- Takes the drive from a belt pulley on one side of a robot's wrist to the tilt reducer on the other.
- Datum: the wrist's centre; positive toward the pulley.
- Reducer: involute spline socket, module 0.8, 16 teeth, from −58 to its floor at −84.3 mm.
- Needle bearing for a 15 mm shaft at 37.5 to 49.5, and a 15 mm lip seal at 111 to 114, both in a hollow shaft around this one.
- Pulley, pressed and keyed, 120.8 to 137.8.
- Ball bearing 15 × 28 × 7 at 140 to 147, held by a cover.
- Fitted late: with pulley and ball bearing already on, it is pushed by hand through seal and needles into the reducer, with a thin sleeve over the teeth to save the seal.
- 27 N m peak, 3,000 rpm, both ways.
- Yearly need: 400.

Fitting by hand decides the shape. The leading end has to pass a 15 mm seal and needle bearing, so the spline may be no larger than the shaft. Module 0.8 with 16 teeth measures 14.4 mm over its tips and slips through.

The spline fills 26 mm of the socket. Behind it a 12 mm relief lets the hob run out. At 10.6 mm across, that is the weakest section: 16 × 27,000 / (π × 10.6³) = 115 MPa at peak torque, which hardened 100Cr6 bears.

By itself, the relief would leave the cylinder behind it with a square step, 2.2 mm high, at −46 mm. Pushed in by hand, that edge would cut the seal's lip and catch on the needles. So the cylinder starts with a smooth lead-in chamfer, from 13 mm up to the full 15.01 mm over a length of 3 mm.

The rest is one cylinder of 15.01 mm up to 147 mm, 231 mm overall with the spline. It is induction-hardened and ground, since the needles run on it directly. A single keyseat, 16 mm long and 3 mm deep, backs up the pulley's press fit. No shoulder is needed: the socket's floor stops the shaft one way and the cover's bearing the other.

The model, in build123d:

```python
"""Tilt shaft."""

import math
from dataclasses import dataclass
from build123d import *

ARM_LENGTH = 1200
LEAD = 0.5
TIGHT = 0.02
SEAT = 0.01


@dataclass(frozen=True)
class Motor:
    """A servo motor on an IEC flange: face at z = 0, shaft toward +Z."""
    square: float
    flange: float
    length: float
    spigot: float
    circle: float
    screw: int
    shaft: float
    shaft_length: float
    key: float
    key_top: float
    take_up: float = 0  # its flange holes are slotted this far both ways, to set a belt


WRIST_MOTOR = Motor(142, 14, 215, 130, 165, 10, 32, 58, 10, 19, 3)
ARM_REAR = -235
BEVEL_X = -272
QUILL_D = 30
QUILL_FROM = 37
QUILL_COLLAR = (88, 98)
QUILL_TO = 115
CLOSURE = 0.015  # a quill's bore closes under its pressed bevel gear, so the needle cup's seat there is ground this much larger
SHAFT_D, SHAFT_FROM, SHAFT_TO, OUTER_TUBE_D = 15, 17, 147, 50
REAR_NEEDLE = QUILL_COLLAR[1] - 12  # the bevel shaft's second bearing lies under its quill's collar; cross and tilt shaft have theirs in the cover
TILT_SEAT = 58
NOSE_SEAT = 128
KEY = 5
SHORT_KEY = 12
LONG_KEY = 16
KEYSEAT = 3
SHAFT_SPLINE, QUILL_SPLINE, TUBE_SPLINE, PLUG_IN, RUN_OUT = (0.8, 16), (1, 27), (1, 47), 26, 12
CUT = Mode.SUBTRACT


def on_x(x, way=1, y=0, z=0):
    """A plane across X that looks along way. Its own y is Z."""
    return Plane((x, y, z), x_dir=(0, way, 0), z_dir=(way, 0, 0))


def polar(r, angle, x=0, y=0):
    return x + r * math.cos(math.radians(angle)), y + r * math.sin(math.radians(angle))


def outline(points, radius=0):
    """A flat face through corners (x, y) or (x, y, own radius)."""
    spots, runs = [Vector(p[0], p[1]) for p in points], []
    for k, here in enumerate(spots):
        r = points[k][2] if len(points[k]) > 2 else radius
        back, ahead = (spots[k - 1] - here).normalized(), (spots[(k + 1) % len(spots)] - here).normalized()
        half = math.radians(back.get_angle(ahead)) / 2
        if r:
            leg, middle = r / math.tan(half), (back + ahead).normalized() * (r / math.sin(half) - r)
            runs.append((here + back * leg, here + middle, here + ahead * leg))
        else:
            runs.append((here,))
    edges = []
    for run, following in zip(runs, runs[1:] + runs[:1]):
        if len(run) == 3:
            edges.append(Edge.make_three_point_arc(*run))
        if (run[-1] - following[0]).length > 1e-6:
            edges.append(Edge.make_line(run[-1], following[0]))
    return Face(Wire(edges))


def pad(plane, points, height, radius=0, mode=Mode.ADD):
    """Extrudes an outline from the plane."""
    extrude(plane * outline(points, radius), height, dir=plane.z_dir, mode=mode)


def looped(circles, grow=0):
    """A flat face whose edge runs anticlockwise round circles (x, y, radius); a negative radius is a hollow."""
    rounds = [(Vector(x, y), r + grow) for x, y, r in circles]
    normals = [math.atan2((b - a).Y, (b - a).X) - math.acos((p - q) / (b - a).length) for (a, p), (b, q) in zip(rounds, rounds[1:] + rounds[:1])]
    edges = []
    for k, ((centre, r), (ahead, q)) in enumerate(zip(rounds, rounds[1:] + rounds[:1])):
        sweep = (normals[k] - normals[k - 1]) % math.copysign(math.tau, r)
        ways = [Vector(math.cos(t), math.sin(t)) for t in (normals[k - 1], normals[k - 1] + sweep / 2, normals[k])]
        edges += [Edge.make_three_point_arc(*(centre + way * r for way in ways)), Edge.make_line(centre + ways[2] * r, ahead + ways[2] * q)]
    return Face(Wire(edges))


def spin(plane, points, radius=0, mode=Mode.ADD):
    """Revolves a profile of (diameter, height) or (diameter, height, corner radius) about the plane's normal."""
    profile = plane.location * (Plane.XZ * outline([(p[0] / 2, *p[1:]) for p in points], radius))
    revolve(profile, Axis(plane.origin, plane.z_dir), mode=mode)


def stepped(z0, steps, side, lead):
    """The line of a shaft (side 1) or bore (-1) from z0 through steps of (diameter, up to z), with lead-in chamfers."""
    points = []
    for k, (d, z1) in enumerate(steps):
        for z, way, other in ((z0, 1, k - 1), (z1, -1, k + 1)):
            rise = side * (d - steps[other][0]) / 2 if 0 <= other < len(steps) else 2 * lead
            c = min(lead, rise)
            points += [(d - 2 * side * c, z), (d, z + way * c)][::way] if rise > 0 else [(d, z)]
        z0 = z1
    return [p for k, p in enumerate(points) if math.dist(p, points[k - 1]) > 1e-6]


def turned(outside, inside=(), z0=0, lead=0.5, plane=Plane.XY):
    """A turned blank: steps of (diameter, up to z) outside and inside; a diameter of 0 is solid."""
    bore = stepped(z0, inside or [(0, outside[-1][1])], -1, lead)
    solid = [z for k, (d, z1) in enumerate(inside or [(0, outside[-1][1])]) if not d for z in (inside[k - 1][1] if k else z0, z1)]
    bore = [(0, z) if z in solid and d <= 2 * lead else (d, z) for d, z in bore if d or z in solid]
    spin(plane, stepped(z0, outside, 1, lead) + bore[::-1])


def relief(d, z0, z1):
    """A turned groove down to d."""
    spin(Plane.XY, [(d, z0), (d + 14, z0), (d + 14, z1), (d, z1)], mode=CUT)


def lead_in(d0, d1, z, length):
    """Turns a slim cone on a cylinder that starts at z, from d0 up to its full d1."""
    rise = d1 - d0
    spin(Plane.XY, [(d0 - rise, z - length), (d1 + rise, z - length), (d1 + rise, z + 2 * length)], mode=CUT)


@dataclass
class Cut:
    """A machined feature. Its plane lies on the finished face and looks at the tool."""
    kind: str
    name: str
    plane: Plane
    spots: tuple
    d: float
    depth: float = 0
    cored: float = 0  # the opening that is there before the cut
    above: float = 0  # how far metal may stand above the plane
    through: bool = False
    pitch: float = 0

    @property
    def drill_depth(self):
        return self.depth + (3 * self.pitch if self.kind == "tap" else 2 if self.kind == "ream" else 0) * (not self.through)


def slotted(name, plane, ends, width, depth):
    return Cut("slot", name, plane, ends, width, depth)


def rims(sides, plane):
    """The outlines of those sides of a piece that lie in the plane."""
    return [side.outer_wire() for side in sides.filter_by(plane) if plane.contains(side.center(), 1e-3)]


def machine(cuts):
    """Takes the machined features off the part in hand."""
    for cut in cuts:
        d, top, deep = cut.d, cut.above + 0.5, cut.drill_depth
        if cut.kind == "rim":
            chamfer([edge for rim in rims(faces(), cut.plane) for edge in rim.edges()], cut.depth)
            continue
        if cut.kind == "profile":
            extrude(Face(cut.cored.offset_2d(10), [cut.cored]), deep, dir=-cut.plane.z_dir, mode=CUT)
            continue
        if cut.kind == "teeth":
            extrude(cut.plane * Face(Wire.make_circle(d / 2 + 1), [looped(cut.spots).outer_wire()]), deep, dir=-cut.plane.z_dir, mode=CUT)
            continue
        if cut.kind == "plane":
            pad(cut.plane, cut.spots, top, mode=CUT)
            continue
        if cut.kind == "spigot":
            spin(cut.plane, [(d, 0), (cut.cored, 0), (cut.cored, top), (d, top)], mode=CUT)
            continue
        if cut.kind == "slot":
            a, b = map(Vector, cut.spots)
            along = (b - a).normalized() * d / 2
            across = Vector(-along.Y, along.X)
            rim = [a - along - across, b + along - across, b + along + across, a - along + across]
            pad(cut.plane.offset(-deep), [(p.X, p.Y) for p in rim], deep + top, d / 2, CUT)
            continue
        point = 0.18 * d * (cut.kind in ("drill", "tap", "ream") and not cut.through)
        mouth = [(d + 2 * LEAD, top), (d + 2 * LEAD, 0), (d, -LEAD)] if cut.kind in ("seat", "ream") and not cut.above else [(d, top)]
        foot = [(d, -cut.depth), (d - cut.pitch, -cut.depth), (d - cut.pitch, -deep)] if cut.kind == "tap" and not cut.through else [(d, -deep)]
        point *= foot[-1][0] / d
        tool = Solid.revolve(Plane.XZ * outline([(x / 2, z) for x, z in [(0, top), *mouth, *foot, (0, -deep - point)]]), 360, Axis.Z)
        add([cut.plane.location * Pos(x, y) * tool for x, y in cut.spots], mode=CUT)


def keyseat(d, z, length):
    run = (length - KEY) / 2
    return slotted("keyseat", on_x(d / 2), ((0, z - run), (0, z + run)), KEY, KEYSEAT)


def half_tooth(module, teeth, r, backlash):
    """Half the angle that a 20 degree involute tooth takes at radius r."""
    base = module * teeth / 2 * math.cos(math.radians(20))
    involute = [math.tan(t) - t for t in (math.radians(20), math.acos(min(1, base / r)))]
    return math.degrees((math.pi / 2 - backlash / module) / teeth + involute[0] - involute[1])


def spline_d(spline, height=1):
    """The diameter so many modules above the pitch circle: by default over the tips."""
    return round(spline[0] * (spline[1] + 2 * height), 2)


def spline_flanks(spline, grow=0):
    """Four points on each flank, from the root up and anticlockwise from a tooth on +X."""
    module, teeth = spline
    radii = [spline_d(spline, k) / 2 + grow for k in (-1.25, -0.55, 0.2, 1)]
    return [[polar(r, 360 * k / teeth + side * half_tooth(module, teeth, r - grow, -2 * grow)) for r in radii] for k in range(teeth) for side in (-1, 1)]


def hobbed(spline, z0, z1):
    """Cuts the gaps of a spline."""
    left, right = spline_flanks(spline)[1:3]
    edges = [edge for flank in (left, right) for edge in (Edge.make_line(*flank[:2]), Edge.make_three_point_arc(*flank[1:]))]
    mouth = Wire.make_polygon([left[3], Vector(left[3]) * 1.02, Vector(right[3]) * 1.02, right[3]], close=False)
    gap = Solid.extrude(Pos(0, 0, z0) * Face(Wire([*edges, *mouth.edges(), Edge.make_line(left[0], right[0])])), (0, 0, z1 - z0))
    add([Rot(0, 0, 360 * k / spline[1]) * gap for k in range(spline[1])], mode=CUT)


def hub_bore(d, stock=0):
    """The bore of a hub that is warmed and pressed on, less any grinding stock."""
    return d - TIGHT - 2 * stock


TUBE_X = {"A6": -174, "A4": -154}  # rear ends of the drive tubes
TUBE_HUB = 19
APEX_X = ARM_LENGTH + BEVEL_X
INNER_END, MIDDLE_END, OUTER_END = APEX_X - ARM_REAR - WRIST_MOTOR.shaft_length + PLUG_IN, APEX_X - TUBE_X["A6"], APEX_X - TUBE_X["A4"]
MIDDLE_FROM, OUTER_FROM, TILT_FROM, NOSE_END = 136, 175, -TILT_SEAT - PLUG_IN, NOSE_SEAT + PLUG_IN
BEVEL_END, FLOAT, SPLINE_STEP = 171, 0.5, PLUG_IN + RUN_OUT / 2
INNER_FROM = BEVEL_END + FLOAT
INNER_BEARING = MIDDLE_END - TUBE_HUB - 15
KEYS = {"Quill": ((44, SHORT_KEY), (106.5, SHORT_KEY)), "Nose shaft": ((44, SHORT_KEY),), "Cross shaft": ((24.5, SHORT_KEY), (129, LONG_KEY)), "Tilt shaft": ((129, LONG_KEY),),
        "Bevel shaft": ((24.5, SHORT_KEY),), "Inner shaft": (), "Middle tube": ((MIDDLE_END - 10, LONG_KEY),), "Outer tube": ((OUTER_END - 10, LONG_KEY),)}  # middle and length
SHAFT_SIZE = {"Quill": QUILL_D, "Nose shaft": QUILL_D, "Cross shaft": SHAFT_D, "Tilt shaft": SHAFT_D, "Bevel shaft": SHAFT_D, "Inner shaft": SHAFT_D, "Middle tube": QUILL_D, "Outer tube": OUTER_TUBE_D}
SHAFTS = {  # start, steps outside, steps inside
    "Quill": (QUILL_FROM, [(QUILL_D + SEAT, QUILL_COLLAR[0]), (35, QUILL_COLLAR[1]), (QUILL_D + SEAT, QUILL_TO)], [(21 + CLOSURE, QUILL_FROM + 12.5), (20, REAR_NEEDLE), (21, QUILL_TO)]),
    "Nose shaft": (QUILL_FROM, [(QUILL_D + SEAT, QUILL_COLLAR[0]), (35, QUILL_COLLAR[1]), (spline_d(QUILL_SPLINE), NOSE_END)], []),
    "Cross shaft": (SHAFT_FROM, [(SHAFT_D + SEAT, SHAFT_TO)], []),
    "Tilt shaft": (TILT_FROM, [(spline_d(SHAFT_SPLINE), TILT_FROM + SPLINE_STEP), (SHAFT_D + SEAT, SHAFT_TO)], []),
    "Bevel shaft": (SHAFT_FROM, [(SHAFT_D + SEAT, BEVEL_END - SPLINE_STEP), (spline_d(SHAFT_SPLINE), BEVEL_END)], []),
    "Inner shaft": (INNER_FROM, [(spline_d(SHAFT_SPLINE), INNER_FROM + SPLINE_STEP), (SHAFT_D + SEAT, INNER_END - SPLINE_STEP), (spline_d(SHAFT_SPLINE), INNER_END)], []),
    "Middle tube": (MIDDLE_FROM, [(spline_d(QUILL_SPLINE), MIDDLE_FROM + SPLINE_STEP), (QUILL_D + SEAT, MIDDLE_END)], [(20, INNER_BEARING), (21, MIDDLE_END)]),
    "Outer tube": (OUTER_FROM, [(spline_d(TUBE_SPLINE), OUTER_FROM + SPLINE_STEP), (OUTER_TUBE_D + SEAT, OUTER_END)], [(37, OUTER_FROM + 12), (35, OUTER_END)]),
}
SPLINES = {  # the spline, and where each begins
    "Nose shaft": (QUILL_SPLINE, NOSE_SEAT), "Tilt shaft": (SHAFT_SPLINE, TILT_FROM), "Bevel shaft": (SHAFT_SPLINE, BEVEL_END - PLUG_IN),
    "Inner shaft": (SHAFT_SPLINE, INNER_FROM, INNER_END - PLUG_IN), "Middle tube": (QUILL_SPLINE, MIDDLE_FROM), "Outer tube": (TUBE_SPLINE, OUTER_FROM)}
NEEDLE_CUPS, GROUND = (21, 21 + CLOSURE, 37), (35, SHAFT_D + SEAT, QUILL_D + SEAT, OUTER_TUBE_D + SEAT)


def splines_of(name):
    spline, *starts = SPLINES.get(name, [None])
    return [(spline, z, z + PLUG_IN) for z in starts]


def shaft_blank(name, stock=0):
    """Behind each spline lies a relief for the hob; the thinnest takes 115 MPa at the motor's peak torque."""
    start, outside, inside = SHAFTS[name]
    with BuildPart() as blank:
        turned([(d + 2 * stock * (d in GROUND), z) for d, z in outside], [(hub_bore(d, stock) if d in NEEDLE_CUPS else d, z) for d, z in inside], start)
        for spline, z0, z1 in splines_of(name):
            relief(spline_d(spline, -1.375), *((z1, z1 + RUN_OUT) if z0 == start else (z0 - RUN_OUT, z0)))
    return blank.part


def shaft_cuts(name):
    return [keyseat(SHAFT_SIZE[name], *seat_at) for seat_at in KEYS[name]]


name = "Tilt shaft"
SEAL_LEAD = (13, 3)  # small diameter and length of the chamfer that opens the seal's lip and the needles

with BuildPart() as shaft:
    add(shaft_blank(name))
    lead_in(SEAL_LEAD[0], SHAFT_D + SEAT, TILT_FROM + PLUG_IN + RUN_OUT, SEAL_LEAD[1])
    machine(shaft_cuts(name))
    for teeth in splines_of(name):
        hobbed(*teeth)

result = shaft.part
```
